Under a floor robot's translucent lid lies a board with five touch keys, each with a lamp, and a lit clock. Light must show only at those six places. 30,000 robots a year.

Datum: the floor under the robot's centre, x aft, y right, z up. The board covers x -64 to -17 and y ±60, with its corners rounded to 2 mm and its top at z 67.2, above a deck at z 65. It has 2.9 mm holes at (-56, ±30) over screw bosses in the deck. The keys are at (-50, 0), (-32, ±29) and (-32, ±49). Each lamp, and a 7 mm foam pad that touches the lid, lies within 5 mm of its key's centre. The clock, 12.8 x 40.2 mm, is centred at (-32, 0) and stands up to z 74.2. The lid's underside is at z 74.6 over the middle, and falls to 73.1 over the board's far corners.

A shallow black cap over the whole board does it, moulded in ABS with a 1.5 mm roof and walls. The walls go down to the deck round the board's edge, so no light leaves sideways. They clear the board by 0.36 mm all round, since their outline is drawn from the board's own 2 mm corners: drawn from 3 mm corners, they would bite into the board's four corners by 0.05 mm. The top lies at z 72.4, which keeps it under the lid even at the corners, and its edges are rounded.

The clock and the foam pads must come through, so the roof is open there: 13 mm holes at the keys and a 14 x 41.4 mm window round the clock, 0.6 mm clear of it on each side. That leaves 1.8 mm of roof between the clock and the nearest keys.

Two 8 mm posts stand on the board over its holes. Each is hollow from above, so that a 2.6 mm screw sinks in, out of the lid's way, and clamps mask and board to the deck together.

CAD program (CadQuery, mm):

```python
"""Light mask."""

from math import radians, tan
import cadquery as cq

DECK_TOP = 65
CLEAR = {2.2: 2.4, 2.6: 2.9}
KEY_BOARD, KEY_Z, KEY_T, KEY_SCREWS, MASK_TOP = (-64, -17, -60, 60), 66, 1.2, ((-56, 30), (-56, -30)), 72.4
KEYS, CLOCK = ((-50, 0), (-32, -49), (-32, -29), (-32, 29), (-32, 49)), (-32, 0)
CLOCK_SIZE = (12.8, 40.2, 7)  # a four-digit LED module, whose face lies 0.5 under the lid


def slope(angle):
    return tan(radians(angle))


def outline(x0, x1, y0, y1, r, inset=0.0):
    """A rectangle with rounded corners about its own centre, set in by inset."""
    return cq.Sketch().rect(x1 - x0 - 2 * inset, y1 - y0 - 2 * inset).vertices().fillet(r - inset)


def slab(board, r, z0, z1, draft=0.7, inset=0.0):
    """That outline from z0 to z1, narrowing by the draft on its way."""
    x0, x1, y0, y1 = board
    top = outline(*board, r, inset + (z1 - z0) * slope(draft)).moved(cq.Location((0, 0, z1 - z0)))
    return (
        cq.Workplane("XY", origin=((x0 + x1) / 2, (y0 + y1) / 2, z0))
        .placeSketch(outline(*board, r, inset), top)
        .loft(ruled=True)
    )


def peg(at, d, z0, z1, draft=0.7):
    """Diameter d at z0, narrowing by the draft toward z1."""
    height = abs(z1 - z0)
    return cq.Solid.makeCone(
        d / 2, d / 2 - height * slope(draft), height, cq.Vector(at[0], at[1], z0), cq.Vector(0, 0, 1 if z1 > z0 else -1)
    )


# the board's own corners, so that the gap is even all round
mask = slab(KEY_BOARD, 2, DECK_TOP, MASK_TOP, 1, -1.9).cut(slab(KEY_BOARD, 2, DECK_TOP, MASK_TOP - 1.5, 1, -0.4))
for at in KEY_SCREWS:
    mask = mask.union(peg(at, 8, MASK_TOP, KEY_Z + KEY_T))

# the inside corners under the lid, then the outer rim
mask = mask.edges(">>Z[-2]").fillet(0.75)
mask = mask.edges(">Z").fillet(2.25)

for at in KEY_SCREWS:
    mask = mask.cut(peg(at, 5.4, KEY_Z + 2.8, MASK_TOP + 1, -0.7))
mask = mask.cut(cq.Workplane("XY", origin=(0, 0, KEY_Z)).pushPoints(KEY_SCREWS).circle(CLEAR[2.6] / 2).extrude(3))

keys = cq.Workplane("XY", origin=(0, 0, MASK_TOP)).pushPoints(KEYS).circle(6.5).extrude(-2)
clock = (
    cq.Workplane("XY", origin=(*CLOCK, MASK_TOP))
    .rect(CLOCK_SIZE[0] + 1.2, CLOCK_SIZE[1] + 1.2)
    .extrude(-2)
    .edges("|Z")
    .fillet(0.6)
)

result = mask.cut(keys).cut(clock)
```
